Six colour lamps must appear as one even glow in a toy robot's face, and this piece spreads their light. With y measured back from the visor's flat rear rim, x from the middle and z up from the floor, the rim is 81.2 mm wide and runs from z 78.8 to 128.8 with 8.5 mm corners and an arched top, and the lamps' board lies at y 19.6 with lamps 26 mm apart across and 16 mm in height, centred on z 103.5. A reflector tray presses from behind, and 2 mm screws pass through visor and tray at x ±20, z 74.6 and 133; 100,000 a year are needed.

Across the face the lamps stand further apart than they lie behind it, so a clear sheet would show six dots. The material itself has to scatter. Opal polystyrene does that, and moulds into a thin, flat plate. It is brittle, but here it lies behind the visor and is backed by the tray all round its edge. Its only load is the clamp of the screws, which squeezes its ears flat between visor and tray.

I make it 1.0 mm thick, to lose little light while still hiding the lamps. How even the glow is remains to be tested.

Its outline is the same as the visor's rim, so no bright edge shows past it. Four ears, 5.6 mm wide with 2.3 mm holes, reach out to the screws that pass there anyway. They place the plate and clamp it without glue or screws of its own. It is flat on both sides and can go in either way round.

CAD program (FreeCAD, mm):

```python
"""Diffuser, drawn where it stands on the robot: the visor's rear rim, y 0 in the brief, is at y = -30.6 here. x and z are the brief's."""

import math
import FreeCAD as App
import Part
from FreeCAD import Vector

CLEAR_D = 2.3
VISOR = [(-40.6, 78.8, 8.5), (40.6, 78.8, 8.5), (40.6, 125.9, 8.5), (0, 130.4, 260), (-40.6, 125.9, 8.5)]
VISOR_SEAT = -32
VISOR_EAR = 1.4
DIFFUSER_T = 1.0
VISOR_SCREWS = [(sx * 20, z) for sx in (1, -1) for z in (74.6, 133)]
TRAY_Z = 103.5


def span(u0, u1, v0, v1, r):
    (u0, u1), (v0, v1) = sorted((u0, u1)), sorted((v0, v1))
    return [(u0, v0, r), (u1, v0, r), (u1, v1, r), (u0, v1, r)]


def outline(h, corners):
    """A closed wire at y = h through corners (x, z, radius), which run anticlockwise."""
    points = [Vector(u, h, v) for u, v, r in corners]
    runs = []
    for k, p in enumerate(points):
        r = corners[k][2]
        a = (p - points[k - 1]).normalize()
        b = (points[(k + 1) % len(points)] - p).normalize()
        turn = a.getAngle(b)
        out = (a - b).normalize()
        leg, bulge = r * math.tan(turn / 2), r / math.cos(turn / 2) - r
        runs.append((p - a * leg, p - out * bulge, p + b * leg))
    edges = []
    for run, after in zip(runs, runs[1:] + runs[:1]):
        edges.append(Part.Arc(*run).toShape())
        edges.append(Part.makeLine(run[2], after[0]))
    return Part.Wire(edges)


def block(corners, start, end):
    return Part.Face(outline(start, corners)).extrude(Vector(0, end - start, 0))


def hole(at, d, start, end):
    x, z = at
    return Part.makeCylinder(d / 2, end - start, Vector(x, start, z), Vector(0, 1, 0))


def stack_ears(start, end):
    """The four ears by which visor, diffuser and tray are screwed to the head."""
    return [block(span(x - 2.8, x + 2.8, z + math.copysign(2.8, z - TRAY_Z), z - math.copysign(7.4 if z > TRAY_Z else 5.6, z - TRAY_Z), 1.2), start, end) for x, z in VISOR_SCREWS]


def stack_holes():
    return [hole(at, CLEAR_D, VISOR_SEAT - 1, VISOR_SEAT + 6) for at in VISOR_SCREWS]


front = VISOR_SEAT + VISOR_EAR
plate = block(VISOR, front, front + DIFFUSER_T)
plate = plate.multiFuse(stack_ears(front, front + DIFFUSER_T)).removeSplitter()

result = plate.cut(stack_holes())
Part.show(result)
```
